The last gear of a small reduction drive turns the output shaft and takes the full torque when the machine jams.

- Mating pinion: 16 teeth, module 0.5, 20°, profile shift +0.55, centre distance 13.75 mm, teeth 3.8 mm wide.
- Ratio: 2.44 to 1, slower.
- Shaft: knurled seat Ø5.03 mm, 3.2 mm long, ending at a Ø5.97 mm shoulder.
- Torque: 0.125 N·m lasting, at about 167 rpm; 0.49 N·m for seconds; 0.71 N·m in a stall. Both directions.
- Room: a wall at 10.48 mm radius from the shaft's axis; 3.4 mm along it between two shims.
- Greased, 5 to 50 °C.
- 20,000 a year.

Centre distance and ratio settle the teeth: 2 × 13.75 / 0.5 = 55 in all, so 39 here, with a shift of -0.55 to match the pinion. The tips come to Ø19.95 and clear the wall by 0.5 mm.

A stall puts 0.71 / 0.00975 = 73 N on a tooth. At 3.2 mm width and a form factor of about 0.33, the root sees 73 / (3.2 × 0.5 × 0.33) = 138 MPa, too much for plastic. I use 42CrMo4 bar, pre-hardened to 30 HRC: it can still be hobbed, and no later heat treatment distorts the teeth.

The width fills the seat and leaves 0.2 mm between the shims. The blank stays a plain disc, turned, reamed and hobbed. Its Ø5 bore presses on the knurl, and a 0.3 mm chamfer at both ends lets it start from either side.

The model, in CadQuery:

```python
"""Output wheel."""

import math
import cadquery as cq

LEAD_IN = 0.3
STAGE_3 = (0.5, 16, 39, 0.55)
PRESSURE_ANGLE = 20
BACKLASH = 0.03
OUTPUT_WHEEL_W = 3.2
OUTPUT_WHEEL_BORE = 5


def polar(radius, angle):
    return radius * math.cos(math.radians(angle)), radius * math.sin(math.radians(angle))


def wheel_of(stage):
    return stage[0], stage[2], -stage[3]


def tip_diameter(module, teeth, shift):
    return module * (teeth + 2 + 2 * shift)


def tooth_outline(module, teeth, shift):
    """Involute spur teeth with round roots; one tooth points along +X."""
    pressure = math.radians(PRESSURE_ANGLE)
    base = module * teeth / 2 * math.cos(pressure)
    tip = tip_diameter(module, teeth, shift) / 2
    root = tip - 2.25 * module
    foot = root + module / 5

    def half_angle(radius):
        roll = math.acos(min(1, base / radius))
        at_pitch = (math.pi / 2 + 2 * shift * math.tan(pressure) - BACKLASH / module) / teeth
        return math.degrees(at_pitch + math.tan(pressure) - pressure - math.tan(roll) + roll)

    radii = [base + (tip - base) * (k / 5) ** 1.5 for k in range(6)]
    step = 360 / teeth
    outline = cq.Workplane("XY").moveTo(*polar(foot, -half_angle(foot)))
    for k in range(teeth):
        middle = k * step
        rising = [polar(r, middle - half_angle(r)) for r in radii]
        falling = [polar(r, middle + half_angle(r)) for r in reversed(radii)]
        outline = (
            outline.lineTo(*rising[0])
            .spline(rising[1:], includeCurrent=True)
            .threePointArc(polar(tip, middle), falling[0])
            .spline(falling[1:], includeCurrent=True)
            .lineTo(*polar(foot, middle + half_angle(foot)))
            .threePointArc(polar(root, middle + step / 2), polar(foot, middle + step - half_angle(foot)))
        )
    return outline.close()


teeth = wheel_of(STAGE_3)
width = OUTPUT_WHEEL_W
bore = OUTPUT_WHEEL_BORE
lead_in = LEAD_IN

result = (
    tooth_outline(*teeth)
    .extrude(width)
    .faces(">Z")
    .workplane(origin=(0, 0, 0))
    .hole(bore)
    .edges("%CIRCLE")
    .filter(lambda e: abs(2 * e.radius() - bore) < 1e-3)
    .chamfer(lead_in)
)
```
